Upright for the four corners of a welded machine enclosure, which is also tied down on a lorry by its corners.

- Runs from the floor to 2260 mm.
- At the foot, two base beams 60 wide and 80 high meet two adjacent faces, flush with the post's outer faces.
- At the top, two bands 160 high meet the same faces, ending at 2260. A 60 x 60 plate closes the top.
- A lashing hook, 36 wide and 12 thick, must enter from an outer face just above the base beam. It pulls with up to 6.5 kN.
- The same post should serve front and rear.
- Dry indoor use; transport under a tarpaulin.
- 480 a year.

The beams are 60 wide and flush outside, so a 60 × 60 tube gives them full faces to weld to. I take S235 hollow section with a 3 mm wall, sawn to 2260. It weighs about 12 kg and needs no folding.

The hook gets one upright slot, 48 × 20 with round ends, milled through a single wall. It runs from 93 to 141 above the floor, which leaves 13 mm above the base beam. Once the hook's 12 mm edge has bedded into the slot's round end, 6.5 kN bears on about 12 × 3 = 36 mm², or 181 N/mm², below the steel's 235 yield. How far an outward pull bends the wall is to be tested.

Nothing else is cut into the post. Turned half round, the front post therefore becomes the rear one, with its slot again facing out. It is powder coated after welding, together with the frame.

The model, in CadQuery:

```python
"""Corner post."""

import cadquery as cq

HEIGHT = 2260
POST = 60
POST_WALL = 3
POST_SLOT, POST_SLOT_Z = (20, 48), 117


def box_tube(width, height, wall, length):
    """EN 10219 hollow section along z."""
    outer = cq.Workplane("XY").rect(width, height).extrude(length).edges("|Z").fillet(2 * wall)
    inner = (
        cq.Workplane("XY")
        .rect(width - 2 * wall, height - 2 * wall)
        .extrude(length)
        .edges("|Z")
        .fillet(wall)
    )
    return outer.cut(inner)


slot = (
    cq.Workplane("XZ", origin=(0, -POST / 2, POST_SLOT_Z))
    .slot2D(POST_SLOT[1], POST_SLOT[0], 90)
    .extrude(-POST_WALL)
)

result = box_tube(POST, POST, POST_WALL, HEIGHT).cut(slot)
```
